- Soft running surface of one small roller in an omni wheel; it alone touches the floor.
- The wheel's radius is 50 mm. Roller axes lie tangentially, 42 mm from the axle.
- Eight rollers make a row. A second row, turned by 22.5 degrees, must take over before the first lets go, so the wheel runs without a bump.
- It sits on a rigid nylon core: 22.4 mm long, 8.6 mm across in the middle and 7.6 mm at its ends.
- Lugs stand 23 mm apart at the roller's ends.
- Load: up to 110 N, rolling and scrubbing on indoor floors, without marking them.
- 19,200 a year.

A smooth hand-over fixes the shape. The outline is an arc of the wheel's own 50 mm circle, 16 mm across in the middle and about 13.6 mm at the ends, so the tread touches the floor evenly as the wheel turns.

Length follows from the 22.5 degree step. At 21.6 mm, less the 0.8 mm rounding of its edges, the tread covers 23.5 degrees, a degree more than it must. A 20 mm tread would cover only 21.6 and leave a gap. It also stops 0.4 mm short of the core at each end, so hard nylon, not soft tread, rubs on the lugs.

I choose TPU for grip and wear, and mould it straight over the core; at 19,200 a year that saves an assembly step on each. The core is thickest in the middle, so the tread can't slide off endways. The wall is 3.7 mm thick in the middle and 3 mm at the ends.

The part in FreeCAD (millimetres):

```python
"""Roller tread. A barrel whose outline is the wheel's circle."""

import math
import FreeCAD as App
import Part
from FreeCAD import Vector

WHEEL_R = 50
ROLLER_D, ROLLER_L = 16, 21.6
ROLLER_OUT = WHEEL_R - ROLLER_D / 2
CORE_D, CORE_END_D, CORE_L, CORE_BORE = 8.6, 7.6, 22.4, 3.2
FILLET_R = 0.8


def make_roller_core(bore=CORE_BORE):
    """Nylon bush, thickest in the middle so that the tread can't slide off"""
    points = [
        Vector(bore / 2, 0, -CORE_L / 2),
        Vector(CORE_END_D / 2, 0, -CORE_L / 2),
        Vector(CORE_D / 2, 0, 0),
        Vector(CORE_END_D / 2, 0, CORE_L / 2),
        Vector(bore / 2, 0, CORE_L / 2),
    ]
    profile = Part.Face(Part.makePolygon(points + points[:1]))
    return profile.revolve(Vector(0, 0, 0), Vector(0, 0, 1), 360)


# Rounded corner between the wheel's circle and the flat end
fillet_z = ROLLER_L / 2 - FILLET_R
fillet_x = math.sqrt((WHEEL_R - FILLET_R) ** 2 - fillet_z**2) - ROLLER_OUT
angle = math.atan2(fillet_z, fillet_x + ROLLER_OUT)
middle = (angle + math.pi / 2) / 2

side_x = WHEEL_R * math.cos(angle) - ROLLER_OUT
side_z = WHEEL_R * math.sin(angle)
mid_x = fillet_x + FILLET_R * math.cos(middle)
mid_z = fillet_z + FILLET_R * math.sin(middle)

bottom_axis = Vector(0, 0, -ROLLER_L / 2)
bottom_end = Vector(fillet_x, 0, -ROLLER_L / 2)
bottom_side = Vector(side_x, 0, -side_z)
top_side = Vector(side_x, 0, side_z)
top_end = Vector(fillet_x, 0, ROLLER_L / 2)
top_axis = Vector(0, 0, ROLLER_L / 2)

half = Part.Wire([
    Part.LineSegment(bottom_axis, bottom_end).toShape(),
    Part.Arc(bottom_end, Vector(mid_x, 0, -mid_z), bottom_side).toShape(),
    Part.Arc(bottom_side, Vector(ROLLER_D / 2, 0, 0), top_side).toShape(),
    Part.Arc(top_side, Vector(mid_x, 0, mid_z), top_end).toShape(),
    Part.LineSegment(top_end, top_axis).toShape(),
    Part.LineSegment(top_axis, bottom_axis).toShape(),
])
tread = Part.Face(half).revolve(Vector(0, 0, 0), Vector(0, 0, 1), 360)
tread = tread.cut(make_roller_core(0))

result = tread
Part.show(result)
```
